Design the earthed housing of a potted rectifier that passes 78 W into a heat sink. From the centre of the base, M5 bolts stand at x = ±22.5 mm, with 10 mm washers and 5 Nm. Inside, a copper plate 36.1 mm square with 3.55 mm corners, 1.5 mm thick and hollowed round each bolt axis at 9.45 mm radius, is glued down and located within 0.1 mm. On it lies a ceramic 39 mm square with 5 mm corners and its underside at 4.5 mm, hollowed at 8 mm radius round the bolts and notched at 4.2 mm about (0, -22.5) to fit one way round. Live copper at 5.1 to 6.6 mm height reaches 16.75 mm from the centre and needs 3.15 mm to metal. Resin poured to 16.8 mm must not turn under 1.5 Nm. Footprint is at most 65 x 50 mm; 30,000 a year.

The housing must hold liquid, conduct heat and take bolts, so I make it one die-cast aluminium cup.

- **Plan:** 45 mm square, with a flute of 5 mm radius round each bolt. The washers fit in the flutes, which also lock the resin against turning.
- **Walls:** 17.6 mm high, 0.8 above the resin. They are 1.5 mm thick at the rim and, through 1.2 degrees of draft outside and 2.5 inside, about 2.4 at the floor. Live copper keeps 3.3 mm from them.
- **Seat:** milled 0.6 mm into the 3.5 mm floor and 36.3 mm square, which leaves 0.1 mm a side. Its 3.65 mm corners suit an end mill.
- **Rib:** it stands 1.2 mm from the front wall and enters the ceramic's notch.
- **Ears:** 4.5 mm thick with 5.3 mm holes. 5 Nm gives about 5 kN, or 113 MPa under the washer.

The base is milled flat for the sink.

The part in CadQuery (millimetres):

```python
"""Case."""

import math
import cadquery as cq

BODY = 45  # across the base
CORNER_R = 8
RIM_Z, RIM_R = 17.6, 0.3
WALL = 1.5  # at the rim
FLOOR = 3.5
DRAFT = 1.2
CORE_DRAFT = 2.5
CAST_R = 0.8
CORE_R = 1.5  # where a flute meets the wall inside
EAR_D, EAR_T, EAR_EDGE_R = 10, 4.5, 0.5
BOLT_PITCH, BOLT_HOLE, BOLT_CHAMFER = 45, 5.3, 0.2  # M5 clearance, ISO 273 fine
KEY = 1.2  # a rib inside the front wall lets the notched ceramic in only one way round
SEAT_INSET = 4.35
SEAT_DEPTH = 0.6
SEAT_Z = FLOOR - SEAT_DEPTH
RIM_INSET = RIM_Z * math.tan(math.radians(DRAFT))
MOUTH_INSET = RIM_INSET + WALL
EDGE = BODY / 2
STRAIGHT = EDGE - CORNER_R  # half the flat length of a side


def blend_ends(radius, depth, blend):
    """Where a blend, centred at a depth inside the base's edge, touches wall and arc.

    Gives the distance along the wall, then the distance along and the depth on the arc.
    """
    along = math.sqrt((radius + blend) ** 2 - depth**2)
    share = radius / (radius + blend)
    return along, along * share, depth * share


def outline(inset, z, blend=CORE_R, keyed=False):
    """The fluted square of the case, set in from the base's edge, at a height."""
    side = EDGE - inset
    flute_r = EAR_D / 2 + inset
    wall_y, flute_y, depth = blend_ends(flute_r, inset + blend, blend)
    flute_x = EDGE - depth
    plan = (
        cq.Workplane("XY", origin=(0, 0, z))
        .moveTo(side, -STRAIGHT)
        .lineTo(side, -wall_y)
        .tangentArcPoint((flute_x, -flute_y), relative=False)
        .threePointArc((EDGE - flute_r, 0), (flute_x, flute_y))
        .tangentArcPoint((side, wall_y), relative=False)
        .lineTo(side, STRAIGHT)
        .tangentArcPoint((STRAIGHT, side), relative=False)
        .lineTo(-STRAIGHT, side)
        .tangentArcPoint((-side, STRAIGHT), relative=False)
        .lineTo(-side, wall_y)
        .tangentArcPoint((-flute_x, flute_y), relative=False)
        .threePointArc((flute_r - EDGE, 0), (-flute_x, -flute_y))
        .tangentArcPoint((-side, -wall_y), relative=False)
        .lineTo(-side, -STRAIGHT)
        .tangentArcPoint((-STRAIGHT, -side), relative=False)
    )
    if keyed:
        key_r = KEY + inset
        wall_x, key_x, depth = blend_ends(key_r, inset + blend, blend)
        key_y = depth - EDGE
        plan = (
            plan.lineTo(-wall_x, -side)
            .tangentArcPoint((-key_x, key_y), relative=False)
            .threePointArc((0, key_r - EDGE), (key_x, key_y))
            .tangentArcPoint((wall_x, -side), relative=False)
        )
    return (
        plan.lineTo(STRAIGHT, -side)
        .tangentArcPoint((side, -STRAIGHT), relative=False)
        .close()
    )


def seat_outline(inset, z):
    """The same with all its corners round enough for an end mill."""
    return outline(inset, z, CORNER_R - inset)


def cavity():
    """The room inside the case, as cast."""
    return (
        outline(MOUTH_INSET, RIM_Z, keyed=True)
        .extrude(FLOOR - RIM_Z, taper=CORE_DRAFT)
        .faces("<Z")
        .edges()
        .fillet(CAST_R)
    )


def case_shell():
    """The cup with its two ears, before the seat and the bolt holes."""
    wall_y, ear_y, depth = blend_ends(EAR_D / 2, -CAST_R, CAST_R)
    ear_x = EDGE - depth
    tip = (BOLT_PITCH + EAR_D) / 2
    ears = (
        cq.Workplane("XY")
        .moveTo(EDGE, -STRAIGHT)
        .lineTo(EDGE, -wall_y)
        .tangentArcPoint((ear_x, -ear_y), relative=False)
        .threePointArc((tip, 0), (ear_x, ear_y))
        .tangentArcPoint((EDGE, wall_y), relative=False)
        .lineTo(EDGE, STRAIGHT)
        .lineTo(-EDGE, STRAIGHT)
        .lineTo(-EDGE, wall_y)
        .tangentArcPoint((-ear_x, ear_y), relative=False)
        .threePointArc((-tip, 0), (-ear_x, -ear_y))
        .tangentArcPoint((-EDGE, -wall_y), relative=False)
        .lineTo(-EDGE, -STRAIGHT)
        .close()
        .extrude(EAR_T, taper=DRAFT)
        .faces(">Z")
        .edges()
        .fillet(EAR_EDGE_R)
    )
    return (
        outline(0, 0, CAST_R + RIM_INSET)
        .extrude(RIM_Z, taper=DRAFT)
        .faces(">Z")
        .edges()
        .fillet(RIM_R)
        .union(ears)
        .faces("<Z")
        .edges()
        .fillet(CAST_R)
        .cut(cavity())
    )


result = (
    case_shell()
    .cut(seat_outline(SEAT_INSET, SEAT_Z).extrude(SEAT_DEPTH + CAST_R))
    .copyWorkplane(cq.Workplane("XY", origin=(0, 0, EAR_T)))
    .pushPoints([(-BOLT_PITCH / 2, 0), (BOLT_PITCH / 2, 0)])
    .cskHole(BOLT_HOLE, BOLT_HOLE + 2 * BOLT_CHAMFER, 90)
)
```
